We need a seal between a hoist's cast motor housing and its end cover, against dust, oil mist and splashes. Sizes count from the body's axis.

The joint's outline is 280 wide and 198 high, with a flat top and bottom, flanks of 110 radius and corners of 50 radius. The housing's wall lies from 0.5 to 5 mm inside that outline, the cover's from 0.6 to 4.6. Four M6 screws cross the joint at 86 to each side and 82 above and below; round them the housing has bosses of 13.4 mm. In the middle of each side a tab of the cover reaches into the housing, starting 5.4 inside the outline.

Closed, the joint may stand open by up to 1 mm. The cover comes off for service. 12,000 a year.

The seal has to follow a narrow wall and survive oil, so it is NBR sheet, cut on a steel-rule die. At 12,000 a year that needs no mould.

- The band runs from 0.5 to 5 mm inside the outline. It covers the whole of the cover's wall and stays 0.4 clear of the tabs.
- The sheet is 1 mm thick and is squeezed to 0.8, which takes up unevenness in the cover's cast face and keeps the joint within its 1 mm.
- A band 4.5 wide and 280 long is limp. Four eyes, 14 across with 6.6 holes, let the screws hold it in place.
- The inside corners where the eyes join the band have a 2.3 radius, so that the sheet does not tear there when it is pulled off.

The part in FreeCAD (millimetres):

```python
"""Motor gasket."""

import math
import FreeCAD as App
import Part
from FreeCAD import Vector

HALF_WIDTH, HALF_HEIGHT, FLANK_R, CORNER_R = 140, 99, 110, 50
RIM = 5
ROOM_R = 2.3
MOTOR_GASKET = 1
COVER_SCREWS = [(y, z) for y in (-86, 86) for z in (-82, 82)]
CLEAR = {3: 3.4, 4: 4.5, 5: 5.5, 6: 6.6, 8: 9}

# centres of the flank and of the corner blend in the first quadrant
FLANK = Vector(HALF_WIDTH - FLANK_R, 0, 0)
CORNER_ANGLE = math.degrees(math.asin((HALF_HEIGHT - CORNER_R) / (FLANK_R - CORNER_R)))


def polar(r, angle, about=Vector(0, 0, 0)):
    return about + Vector(r * math.cos(math.radians(angle)), r * math.sin(math.radians(angle)), 0)


CORNER = polar(FLANK_R - CORNER_R, CORNER_ANGLE, FLANK)


def arcs(points):
    """A chain of arcs, each from one point through the next to the one after."""
    return [Part.Arc(*points[i:i + 3]).toShape() for i in range(0, len(points) - 2, 2)]


def section(quarter, half_width):
    """A face from the arc points of its first quadrant, listed from the flank to the flat top."""
    edges = []
    for s in (1, -1):
        upper = [Vector(s * p.x, s * p.y, 0) for p in quarter]
        lower = [Vector(s * p.x, -s * p.y, 0) for p in quarter]
        edges += arcs(lower[::-1])
        edges += arcs([lower[0], Vector(s * half_width, 0, 0), upper[0]])
        edges += arcs(upper)
        edges.append(Part.LineSegment(upper[-1], Vector(-upper[-1].x, upper[-1].y, 0)).toShape())
    return Part.Face(Part.Wire(edges))


def outline(inset=0):
    """The barrel's section: flat top and bottom, round flanks, blended corners."""
    blend = [polar(CORNER_R - inset, a, CORNER) for a in (CORNER_ANGLE, (CORNER_ANGLE + 90) / 2, 90)]
    return section(blend, HALF_WIDTH - inset)


def rounding(centre, radius, screw, pad_r, side, r=ROOM_R):
    """Arc points from the wall around centre to the pad around screw."""
    along = screw - centre
    distance = along.Length
    along = along * (1 / distance)
    across = Vector(-along.y, along.x, 0)
    a = ((radius - r) ** 2 - (pad_r + r) ** 2 + distance ** 2) / (2 * distance)
    h = math.sqrt((radius - r) ** 2 - a ** 2)
    middle = centre + along * a + across * (side * h)
    to_wall = (middle - centre) * (1 / (radius - r))
    to_pad = (screw - middle) * (1 / (pad_r + r))
    bisector = to_wall + to_pad
    return [middle + to_wall * r, middle + bisector * (r / bisector.Length), middle + to_pad * r]


def room(inset, pad_d):
    """What the screw pads leave of the inset outline, with rounded corners."""
    screw = Vector(*COVER_SCREWS[-1], 0)
    pad_r = pad_d / 2
    low = rounding(FLANK, FLANK_R - inset, screw, pad_r, -1)
    high = rounding(CORNER, CORNER_R - inset, screw, pad_r, 1)
    inward = CORNER - screw
    pad_middle = screw + inward * (pad_r / inward.Length)
    start = high[0] - CORNER
    angle = math.degrees(math.atan2(start.y, start.x))
    blend = [polar(CORNER_R - inset, a, CORNER) for a in ((angle + 90) / 2, 90)]
    return section(low + [pad_middle] + high[::-1] + blend, HALF_WIDTH - inset)


height = Vector(0, 0, MOTOR_GASKET)
gasket = outline(0.5).extrude(height)
gasket = gasket.cut(room(RIM, 14).extrude(height))
for y, z in COVER_SCREWS:
    gasket = gasket.cut(Part.makeCylinder(CLEAR[6] / 2, MOTOR_GASKET, Vector(y, z, 0)))

result = gasket
Part.show(result)
```
